This is the upright side of a bench instrument's base. It ties the base together and carries one side of a hinged head. We need 400 a year, two per instrument, usable on either side. Coordinates: y back from the instrument's front, z up from the bench.

- Meets a front rail (y 0 to 8, z 3 to 53), a 3 mm tray (top at z 45, y 8 to 515), a 3 mm bulkhead (front at y 326, up to z 286) and a rear rail (y 510 to 515, z 258 to 278).
- Hides the ends of a rear cover whose top is at z 288, from y 326, and back at y 517, with a bend of 4 mm outside radius between them.
- Locates three bosses with 11.9 mm spigots: pivot at (495, 193), stop at (427.4, 266.7), gas-spring anchor at (345, 61).
- The spring pushes with 193 N, 57 mm inboard.
- The bath stays visible from the side: nothing above z 60 forward of y 240.
- Fingers lift the unit from below: 15 mm free over the bench.
- It may stand up to 12 mm outboard of the tray's end.

The piece is a flat profile with welded neighbours, so it is laser cut from 8 mm 5052-H32 plate, which welds well, and is powder coated with the finished base.

The spring sets the thickness. 193 N × 57 mm = 11 N m at its boss; spread over 50 mm of plate, that is about 21 MPa. A 4 mm plate would see 83 MPa, too near the strength of 5052 softened by welding.

The outline stays 53 mm high along the bath, then slopes up from y 262 to y 324, just ahead of the bulkhead, whose edge it covers, and runs level at z 288 over the rear housing. The rear cover sets both upper corners. Its bend would stand 0.7 mm past a 10 mm corner at the back, so that corner has a 6 mm radius. Its front edge would stand 0.5 mm past the 2 mm corner if the slope ended at y 326; with the slope ending at y 324, the rounding is over at y 325.5, ahead of the cover. Underneath, a long arch rises to z 17 for the fingers and leaves a low foot at each end. The laser leaves sharp edges, and the fingers carry the instrument on them, so the outline's edges are broken by 0.4 mm on both faces before welding. The model doesn't draw this break.

Three 12 mm holes take the spigots, so the bosses find their places without a measuring jig. The play is only 0.1 mm, closer than a laser reliably cuts through 8 mm plate, so the holes are cut to 11.5 mm and reamed to 12 mm. The spigots are welded and ground flush outside. The profile is symmetrical through its thickness, so one part serves both sides.

The model, in CadQuery:

```python
"""Side member."""

import math
import cadquery as cq

DEPTH = 520
SIDE_T = 8
SKIRT_Z = 3
BASE_TOP = 53
ARCH = (52, 85, 450, 483, 17)  # hand hole under each side: four places along y, and its height
SLOPE_Y, HOUSING_Y, HOUSING_TOP = 262, 326, 288
SPIGOT_HOLE = 12
HINGE_Y, HINGE_Z, HEAD_OPENS = 495, 193, 65
SPOKE_ANGLE = -32
SPOKE_HALF = 13
SPRING_ANCHOR = (345, 61)
STOP_R = 100
STOP_D = 24
STOP_ANGLE = SPOKE_ANGLE + HEAD_OPENS + math.degrees(math.asin((SPOKE_HALF + STOP_D / 2) / STOP_R))


def about_hinge(r, angle):
    """y and z from the head's hinge; the angle rises from the front."""
    return -r * math.cos(math.radians(angle)), r * math.sin(math.radians(angle))


STOP_PIN = tuple(a + b for a, b in zip((HINGE_Y, HINGE_Z), about_hinge(STOP_R, STOP_ANGLE)))

a, b, c, d, high = ARCH
# a third number rounds that corner
corners = [
    (SIDE_T, SKIRT_Z),
    (a, SKIRT_Z, 10),
    (b, high, 10),
    (c, high, 10),
    (d, SKIRT_Z, 10),
    (DEPTH, SKIRT_Z, 3),
    (DEPTH, HOUSING_TOP, 6),
    (HOUSING_Y - 2, HOUSING_TOP, 2),
    (SLOPE_Y, BASE_TOP, 8),
    (SIDE_T, BASE_TOP),
]  # the upper corners hide the rear cover's ends

# the outline's edges are broken by 0.4 on both faces; not drawn
side = cq.Workplane("YZ").polyline([p[:2] for p in corners]).close().extrude(SIDE_T / 2, both=True)
for y, z, r in (p for p in corners if len(p) > 2):
    side = side.edges("|X").edges(cq.selectors.NearestToPointSelector((0, y, z))).fillet(r)

# their spigots are welded and ground flush
side = side.cut(
    cq.Workplane("YZ")
    .pushPoints([(HINGE_Y, HINGE_Z), STOP_PIN, SPRING_ANCHOR])
    .circle(SPIGOT_HOLE / 2)
    .extrude(SIDE_T / 2, both=True)
)

result = side
```
